Please design the bottom half of a drive box's skin, 500 a year. It bears no arm load but gets knocked and wiped. Datum: output axis; x right, y rearward, z up.

The upper half meets it on a plane through the axis, rising 4.4° rearward, 132 wide, y -203 to 55; M3 screws come from below at x ±50, y -189 and 36. Underneath is a block 60 wide, top at z -72. Its 13 mm posts at x ±23, y -119 and -49 carry a 120 wide chassis at z -64. Turning 30 mm sleeves leave both sides; their 54 mm felt rings start at x ±69.

Right wall: C14 inlet, cut-out 27.5 x 47.5, snaps for 3 mm, at y -88, z -39. Rear wall, z -16: 12 mm socket at x -34, switch 8.5 x 13.5 at x 40. An 8 mm sensor looks down at x -40, y -61. The 50 W supply, at z -18 to 12, needs air.

A drafted shell with this many seats wants a mould, and mains inside wants flame-retardant ABS. The inlet's snaps set the wall at 3 mm. The walls lean 2 degrees from the seam so that the part leaves the tool.

A tongue 1.2 mm thick stands 2.5 mm above the seam plane and locates the upper half. Round each post hole a collar rises to z -64, so the chassis clamps the floor down and the cover needs no screws of its own there. The side walls carry raised 60 mm rings, which end 0.5 mm short of the felt at the seam. The 34 mm hub openings have flanks that lean 5 degrees, because the mould's halves shut on each other there.

Inlet, socket, switch and side vents need slides. Air enters by eight 48 mm slots in the floor, outside the block's width, and leaves by fourteen shorter ones on the right. These end at z -20, below the supply, and the upper half has none, so warm air stays round the supply: its need for air is not met. This half ends too low to mend that; the upper half must get outlets above z 12, in its left wall, away from the mains side. The screw heads sit in wells, out of reach of a wiping hand.

CAD program (CadQuery, mm):

```python
"""Lower cover."""

import math
import cadquery as cq

X, Y, Z = cq.Vector(1, 0, 0), cq.Vector(0, 1, 0), cq.Vector(0, 0, 1)
CLEAR = {3: 3.4, 4: 4.5, 5: 5.5, 6: 6.6, 8: 8.5}


def polar(r, angle):
    return r * math.cos(math.radians(angle)), r * math.sin(math.radians(angle))


BLOCK_TOP = -72
ROD_YS = (-135, -61)
MOUNT_D, MOUNT_TOP, MOUNT_XS, MOUNT_YS = 13, -64, (-23, 23), (-119, -49)
BOX_HALF, BOX_FRONT, BOX_REAR, BOX_EDGE, WALL, DRAFT = 66, -203, 55, 8, 3, 2
SEAM_ANGLE = 4.4
SEAM_GAP = 0.4
LIP_H = 2.5
LIP_IN = 1.6
FLOOR_FLAT, FLOOR_FRONT_Z, FLOOR_REAR_Z = (-150, -41), -66.5, -65.5
HUB_RING_D, HUB_RING_H, HUB_HOLE_D = 60, 2.5, 34
SHUT_OFF = 5  # the flanks of the hub openings lean, as the mould's halves shut on each other there; behind the dust rings
SEAM = cq.Plane((0, 0, 0), X, (0, *polar(1, 90 + SEAM_ANGLE)))
BOSSES = [(x, y) for x in (-50, 50) for y in (-189, 36)]  # cover screws
BOSS_FLOOR = 2.5
BOSS_HEAD_D = 7.4
BOSS_DRAFT = 0.6
INLET_Y, INLET_Z, INLET_CUT = -88, -39, (27.5, 47.5)  # IEC 60320 C14 inlet with switch and two fuses
SOCKET_X, SOCKET_Z, SOCKET_D = -34, -16, 12  # GX12 socket of the hand switch
SELECTOR_X, SELECTOR_CUT = 40, (8.5, 13.5)  # a rocker switch in the rear wall selects the elbow's or the shoulder's torque limit
PROBE_AT = (-40, ROD_YS[1])
PROBE_D = 8
VENTS, VENT_W, VENT_L = [(side * x, -6) for side in (-1, 1) for x in (35, 41, 47, 53)], 2.5, 48  # air comes in through the floor
SIDE_VENTS, SIDE_VENT_L = [(range(-178, -122, 6), -30), (range(-54, -30, 6), -21)], 20  # and leaves on the right, before and behind the inlet


def slope(angle):
    return math.tan(math.radians(angle))


def seam_z(y):
    return y * slope(SEAM_ANGLE)


def wall_y(y, z):
    """Where an end wall, which meets the seam at y, lies at the height z."""
    return y - math.copysign(abs(z - seam_z(y)) * slope(DRAFT), y)


def side_wall(hand):
    """The plane of the cover's side wall, which leans in from the seam; z points out."""
    return cq.Plane((hand * BOX_HALF, 0, 0), normal=X * hand - SEAM.zDir * slope(DRAFT))


def beyond(plane, offset):
    """The space past a plane that is moved along its normal by offset."""
    return cq.Workplane(plane).workplane(offset=offset).rect(600, 600).extrude(200)


def cover_body(inset):
    """The smooth body of the cover, or with inset the room inside it."""
    front = (wall_y(BOX_FRONT, FLOOR_FRONT_Z), FLOOR_FRONT_Z)
    rear = (wall_y(BOX_REAR, FLOOR_REAR_Z), FLOOR_REAR_Z)
    past = [(y + math.copysign(6 * slope(DRAFT), y), seam_z(y) + 6) for y in (BOX_REAR, BOX_FRONT)]
    profile = (
        cq.Workplane("YZ", origin=(-BOX_HALF - 5, 0, 0))
        .polyline([*past, front, *[(y, BLOCK_TOP) for y in FLOOR_FLAT], rear])
        .close()
    )
    if inset:
        profile = profile.offset2D(-inset)
    body = profile.extrude(2 * (BOX_HALF + 5))
    for at, r in ((front, 12), (rear, 20)):
        body = body.edges("|X").edges(cq.selectors.NearestToPointSelector((0, *at))).fillet(r - inset)
    for hand in (-1, 1):
        body = body.cut(beyond(side_wall(hand), -inset))
    body = body.faces("<X or >X").edges("not >Z").fillet(BOX_EDGE - inset)

    rings = cq.Workplane(
        obj=cq.Solid.makeCylinder(HUB_RING_D / 2 - inset, 2 * BOX_HALF + 20, cq.Vector(-BOX_HALF - 10, 0, 0), X)
    )
    for hand in (-1, 1):
        rings = rings.cut(beyond(side_wall(hand), HUB_RING_H - inset))
    return body.union(rings.cut(beyond(SEAM, 2)))


def lip_zone(inset):
    """The plan of the seam drawn in by inset."""
    return (
        cq.Workplane("XY", origin=(0, (BOX_FRONT + BOX_REAR) / 2, -40))
        .rect(2 * (BOX_HALF - inset), BOX_REAR - BOX_FRONT - 2 * inset)
        .extrude(80)
        .edges("|Z")
        .fillet(BOX_EDGE - inset)
    )


def post(x, y, z, d, length):
    """A drafted post or pin, d across at the height z, that widens over length (up if positive)."""
    return cq.Solid.makeCone(
        d / 2, d / 2 + abs(length) * slope(BOSS_DRAFT), abs(length), cq.Vector(x, y, z), cq.Vector(0, 0, length)
    )


def hub_opening():
    """The cover's half of the openings for both hubs, drawn on out of its walls."""
    r, past = HUB_HOLE_D / 2, 5
    apex = r / math.sin(math.radians(SHUT_OFF))
    half = (apex + past) * slope(SHUT_OFF)
    y, z = polar(r, -SHUT_OFF)
    return (
        cq.Workplane("YZ", origin=(-BOX_HALF - 10, 0, 0))
        .moveTo(-half, past)
        .lineTo(-y, z)
        .threePointArc((0, -r), (y, z))
        .lineTo(half, past)
        .close()
        .extrude(2 * (BOX_HALF + 10))
    )


def vent_core(ys, z):
    """A row of side vents, drawn on out of the cover."""
    return (
        cq.Workplane("YZ", origin=(BOX_HALF - 2 * WALL, 0, 0))
        .pushPoints([(y, z) for y in ys])
        .slot2D(SIDE_VENT_L, VENT_W, 90)
        .extrude(4 * WALL)
    )


def side_cores():
    """The cut-outs for the mains inlet, the hand switch's socket, the torque selector and the side vents."""
    inlet_x = BOX_HALF + SEAM.zDir.dot(cq.Vector(0, INLET_Y, INLET_Z)) * slope(DRAFT)
    inlet = cq.Vector(inlet_x, INLET_Y, INLET_Z) - side_wall(1).zDir * (WALL / 2)
    socket_y = wall_y(BOX_REAR, SOCKET_Z) - WALL / math.cos(math.radians(DRAFT))
    socket = cq.Vector(SOCKET_X, socket_y, SOCKET_Z) + cq.Vector(0, *polar(WALL / 2, -DRAFT))
    high, wide = INLET_CUT[0] + 0.1, INLET_CUT[1]
    return [
        cq.Workplane("XY", origin=(inlet.x - WALL, inlet.y, inlet.z)).box(50, wide, high, centered=(False, True, True)),
        cq.Solid.makeCylinder(SOCKET_D / 2 + 0.15, 50, socket - Y * WALL, Y),
        cq.Workplane("XY", origin=(SELECTOR_X, socket.y - WALL, socket.z)).box(
            SELECTOR_CUT[0], 50, SELECTOR_CUT[1], centered=(True, False, True)
        ),
        *[vent_core(*row) for row in SIDE_VENTS],
    ]


cover = cover_body(0).cut(beyond(SEAM, -SEAM_GAP / 2)).cut(cover_body(WALL))

tongue = (
    lip_zone(LIP_IN)
    .cut(lip_zone(WALL - 0.2))
    .intersect(beyond(SEAM, -0.5))
    .cut(beyond(SEAM, LIP_H))
    .cut(cq.Solid.makeCylinder(HUB_RING_D / 2 + 1, 160, cq.Vector(-80, 0, 0), X))
)
cover = cover.union(tongue)

boss_room = cover_body(WALL / 2)
for x, y in BOSSES:
    boss = cq.Workplane(obj=post(x, y, seam_z(y), BOSS_HEAD_D + 4, -80)).intersect(boss_room)
    cover = cover.union(boss)
    cover = cover.cut(post(x, y, seam_z(y) - BOSS_FLOOR, BOSS_HEAD_D, -80))  # screw wells
    hole_l = 2 * BOSS_FLOOR + 1
    cover = cover.cut(cq.Solid.makeCylinder(CLEAR[3] / 2, hole_l, cq.Vector(x, y, seam_z(y) - hole_l / 2), Z))

for x in MOUNT_XS:
    for y in MOUNT_YS:
        # collars that the chassis holds down
        collar = cq.Solid.makeCone(
            MOUNT_D / 2 + 2.4,
            MOUNT_D / 2 + 2.3,
            MOUNT_TOP - BLOCK_TOP - WALL + 1,
            cq.Vector(x, y, BLOCK_TOP + WALL - 1),
            Z,
        )
        bore = cq.Solid.makeCone(
            MOUNT_D / 2 + 0.15, MOUNT_D / 2 + 0.3, MOUNT_TOP - BLOCK_TOP, cq.Vector(x, y, BLOCK_TOP), Z
        )
        cover = cover.union(collar).cut(bore)

cover = cover.cut(post(*PROBE_AT, BLOCK_TOP, PROBE_D + 0.6, WALL))
cover = cover.cut(hub_opening())
for core in side_cores():
    cover = cover.cut(core)

floor_vents = (
    cq.Workplane("XY", origin=(0, 0, BLOCK_TOP)).pushPoints(VENTS).slot2D(VENT_L, VENT_W, 90).extrude(4 * WALL)
)
cover = cover.cut(floor_vents)

result = cover
```
